Crews drop a 13.3 kg battery into a spraying drone from above, in gloves. One such part on each side leads it in and carries it; this one also carries the lock.

Datum: the frame rail's inner face at mid-height, at the battery's front edge.
- Rail: M4 threaded inserts 19 and 47 mm along, 14 mm above and below; their heads stand 0.5 mm proud. Six M5 button heads, 9.5 mm across and 2.75 mm high, stand on the same face 62, 74 and 86 mm along, 21 mm above and below.
- Battery: its side is 43 mm from the rail and 122 mm long. Upright grooves, 9 mm wide and 4 mm deep, lie 34 and 85 mm along. Its head, 6 mm wider on each side, comes to rest 41 mm up.
- Lock: a bought spring latch sits on top, 60 mm along, with two M4 bolts 28 mm apart along the rail and 26.5 mm out from it.
- A hard landing at 5 g puts about 330 N on each side.

400 a year; wet, dusty, up to 45 °C.

The part fills 42.5 mm of the 43 mm gap between rail and battery, yet must be light, so it is a hollow box open toward the rail, with 2.5 mm walls. The hollow also clears the M5 heads on the rail. I mould it in glass-filled nylon, which slides well against the case and needs no paint. Its sides taper 1.5° so that it leaves the mould.

Two ribs, 8.5 mm wide and 3 mm high, run in the 9 mm grooves. They are pointed at the top, and the mouth above them is flared by 3 mm over 9 mm, so a battery set down slightly off finds its way. The top face carries the battery's head directly.

The four M4 screws lie at the bottom of deep wells that reach the rail. They clamp 2 mm of nylon against the inserts, and can't pull the hollow box in. Small recesses clear the inserts' heads. The latch's two holes are drilled in a jig afterwards.

CAD program (CadQuery, mm):

```python
"""Left guide, drawn in its place on the drone: the origin is at the drone's middle, on the ground.

The brief's datum is at x 153, y -155, z 462; x runs along the rail, y toward the battery, z up.
"""

import math
import cadquery as cq

ARM_Z = 462
CLEAR = {2.5: 2.9, 3: 3.4, 4: 4.5, 5: 5.5, 6: 6.6, 8: 9}
BOX_W = 30
RAIL_Y = 170
GUIDE_SCREWS_X, GUIDE_SCREWS_Z = (172, 200), 14
RIVET_HEAD = 0.5
BATTERY_W = 224
BATTERY_RIBS_X = (187, 238)
GUIDE_X, GUIDE_Z, GUIDE_TOP, GUIDE_T = (153, 247), 404, 503, 2.5
GUIDE_FLARE, RIB_W, RIB_H, RIB_WALL, RIB_POINT = (3, 9), 8.5, 3, 2, 16
LOCK_X = 213
LOCK_SCREWS = (16, 14)
DRAFT = 1.5
BOTH = (-1, 1)


def sin(a):
    return math.sin(math.radians(a))


def cos(a):
    return math.cos(math.radians(a))


def tan(a):
    return math.tan(math.radians(a))


GUIDE_FACE, GUIDE_BACK = BATTERY_W / 2 + 0.5, RAIL_Y - BOX_W / 2
GUIDE_SCREWS = [(x, ARM_Z + s * GUIDE_SCREWS_Z) for x in GUIDE_SCREWS_X for s in BOTH]


def guide_form(t):
    """Tapers toward the battery, also on top, where the battery's head rests; the mouth is flared."""
    (x0, x1), ends = GUIDE_X, []
    for y in (GUIDE_BACK, GUIDE_FACE + t):
        lean, top = t + (GUIDE_BACK - y) * tan(DRAFT), GUIDE_TOP - t + (y - GUIDE_FACE) * tan(DRAFT)
        low = GUIDE_Z + lean
        end = (
            cq.Sketch()
            .push([((x0 + x1) / 2, (low + top) / 2)])
            .rect(x1 - x0 - 2 * lean, top - low)
            .reset()
            .vertices()
            .fillet(6 - t)
            .reset()
        )
        ends.append(end.moved(cq.Location(cq.Vector(0, 0, y))))
    flare = cq.Plane(
        origin=((x0 + x1) / 2, -GUIDE_FACE, GUIDE_TOP - GUIDE_FLARE[1]),
        xDir=(1, 0, 0),
        normal=(0, GUIDE_FLARE[1], GUIDE_FLARE[0]),
    )
    above = cq.Workplane(flare).workplane(offset=-t).rect(200, 200).extrude(50)
    return cq.Workplane("XZ").placeSketch(*ends).loft().cut(above)


def at_screws(depth=0):
    """The guide's screws, depth in from the rail."""
    return cq.Workplane("XZ", origin=(0, depth - GUIDE_BACK, 0)).pushPoints(GUIDE_SCREWS)


def cones(r0, r1, depth):
    """Cones at the screws, from depth to the guide's face."""
    cone = cq.Solid.makeCone(r0, r1, GUIDE_BACK - GUIDE_FACE - depth, cq.Vector(0, 0, 0), cq.Vector(0, 0, -1))
    return at_screws(depth).eachpoint(lambda loc: cone.moved(loc), True)


def guide():
    """Pointed ribs run in the battery's grooves; the screws lie in wells that reach the rail."""
    half, low, top = RIB_W / 2, GUIDE_Z + 8, GUIDE_TOP - GUIDE_FLARE[1] - 1
    body = guide_form(0).cut(guide_form(GUIDE_T))
    for x in BATTERY_RIBS_X:
        side_of = [(0.8, top), (half, top - RIB_POINT), (half, low), (half - RIB_WALL, low), (half - RIB_WALL, top - RIB_POINT), (0.7, top - RIB_POINT / 2)]
        rib = [(x + u, z) for u, z in side_of] + [(x - u, z) for u, z in side_of[::-1]]
        body = body.union(cq.Workplane("XZ", origin=(0, -GUIDE_FACE, 0)).polyline(rib).close().extrude(-RIB_H))
    return (
        body.union(cones(6.5, 7.5, 0))
        .cut(at_screws().circle(3.7).extrude(-RIVET_HEAD))
        .cut(at_screws().circle(CLEAR[4] / 2).extrude(-GUIDE_T))
        .cut(cones(4.5, 5.4, GUIDE_T))
    )


LOCK = cq.Plane(origin=(LOCK_X, -GUIDE_FACE, GUIDE_TOP), xDir=(0, -cos(DRAFT), sin(DRAFT)), normal=(0, sin(DRAFT), cos(DRAFT)))  # on the left guide's top; x is the way the bolt draws back

lock_holes = (
    cq.Workplane(LOCK)
    .pushPoints([(LOCK_SCREWS[0], s * LOCK_SCREWS[1]) for s in BOTH])
    .circle(CLEAR[4] / 2)
    .extrude(-(GUIDE_T + 0.1))
)

result = guide().cut(lock_holes)
```
